A winch pulls a lift down through three falls of 1 mm steel rope. Design the pulley for it: four to a machine, 3,200 a year.

Measure from the axis of its pin. The pin's plain shoulder is 5.98 mm in diameter and 12 mm long between its head and the plate. Two pulleys share it side by side and turn at different speeds. Fixed pins around them leave a free radius of 12.4 mm; they are there to keep slack rope in the groove.

The motor can give 800 N mm on a drum of 8.5 mm effective radius, so a fall carries up to 94 N. Rope turning back through 180° loads the pulley with 188 N. The lift moves at 38 mm/s. Nobody will oil the pulleys once the tower is closed.

With no oil and slow turning, a plain bore in acetal can run straight on the steel pin, so no bearing is fitted. The pulley is turned from bar in one piece.

The bore is 6.1 mm, which leaves 0.12 mm of running play. At the motor's full pull the pressure is 188 / (6 × 5.9) = 5.3 MPa, well under acetal's strength.

It is 5.9 mm wide. Two take up 11.8 of the pin's 12 mm, so both stay free to turn separately.

The rim has a radius of 12 mm and stands 0.4 mm from the fixed pins. A 1 mm rope cannot slip through that gap when it goes slack.

The groove's floor is 19 mm across and 1.5 mm wide, enough for the rope to lie flat. Its flanks open to 2.9 mm at the rim and rise 2.5 mm, so the rope runs well below the edge.

The model, in CadQuery:

```python
"""Pulley."""

import cadquery as cq

PULLEY_D = 19
PULLEY_W = 5.9

# A closed profile of (r, z), revolved about z.
PULLEY = [(3.05, 0), (12, 0), (12, 1.5), (PULLEY_D / 2, 2.2), (PULLEY_D / 2, PULLEY_W - 2.2), (12, PULLEY_W - 1.5), (12, PULLEY_W), (3.05, PULLEY_W)]

result = cq.Workplane("XZ").polyline(PULLEY).close().revolve(360, (0, 0, 0), (0, 1, 0))
```
